Please design the fixed half of the robot's base-swing stop. It stands upright on the cast-iron base and catches a steel pawl that hangs from the turning part above.

Datum: the milled boss face on the base, and the swing axis, which is 218 mm away.
- The boss has a blind bore, 40 mm in diameter and 35 mm deep, square to the face.
- The pawl is 32 mm wide and 19 mm thick, in a plane 217 mm from the axis. It pivots 135 mm above the face and its tip hangs down to 23 mm. When caught it leans 23°, and the lower corner of its loaded flank is then 26 mm up.
- The turret's underside passes 69 mm above the face.

At the drive's peak the pawl pushes with 23 kN sideways and 10 kN downward, from either side. In a crash the pawl bends at 44 kN, square to its loaded flank, and is replaced; the post must outlast it. 1,000 a year.

The pawl can come from either side, so a round post serves both and needs no alignment. I turn it from C45 bar and blacken it.

The bore sets the diameter. I make the post 40.05 mm for a press fit, with a 2 mm lead-in at the foot. The downward push is carried by the bore's floor and helps to keep the post in.

I mill a flat 0.5 mm deep along the post's lowest 40 mm, which lets the air in the blind bore out 5 mm above the face. Pressed home without it, the post would squeeze that air to some 300 bar, which can hold it off the floor or push it up again.

It is 77 mm long, so 42 mm stands above the face. That overlaps the leaning pawl by about 16 mm and stays 27 mm below the turret. The top has a 3 mm bevel.

The leaning flank touches where the bevel starts, 39 mm up. Bending at the face is 23,000 × 39 / (π × 40³ / 32) = 143 MPa, which C45 takes without hardening.

In a crash the pawl bends at 44 kN, of which 44 × cos 23° = 40.5 kN push sideways. That makes 40,500 × 39 / (π × 40³ / 32) = 251 MPa. The flat weakens the post by about 1 % at most, which makes it 254 MPa, so the flat may face any way. Normalised C45 of this size yields at about 305 MPa, so the post outlasts the pawl, and I order the bar normalised.

CAD program (CadQuery, mm):

```python
"""Stop post, upright on its own axis. z = 0 is its foot on the bore's floor; the boss face is at z = 35."""

import cadquery as cq

POST_D = 40
FLAT_DEPTH, FLAT_L = 0.5, 40  # lets the air out of the blind bore, 5 above the boss face
STOP_POST = [(0, 0), (38, 0), (POST_D + 0.05, 2), (POST_D + 0.05, 74), (34, 77), (0, 77)]

post = (
    cq.Workplane("XZ")
    .polyline([(d / 2, z) for d, z in STOP_POST])
    .close()
    .revolve(360, (0, 0), (0, 1))
)

flat = (
    cq.Workplane("XY")
    .box(POST_D, POST_D, FLAT_L, centered=(False, True, False))
    .translate((FLAT_DEPTH - (POST_D + 0.05) / 2 - POST_D, 0, 0))
)

result = post.cut(flat)
```
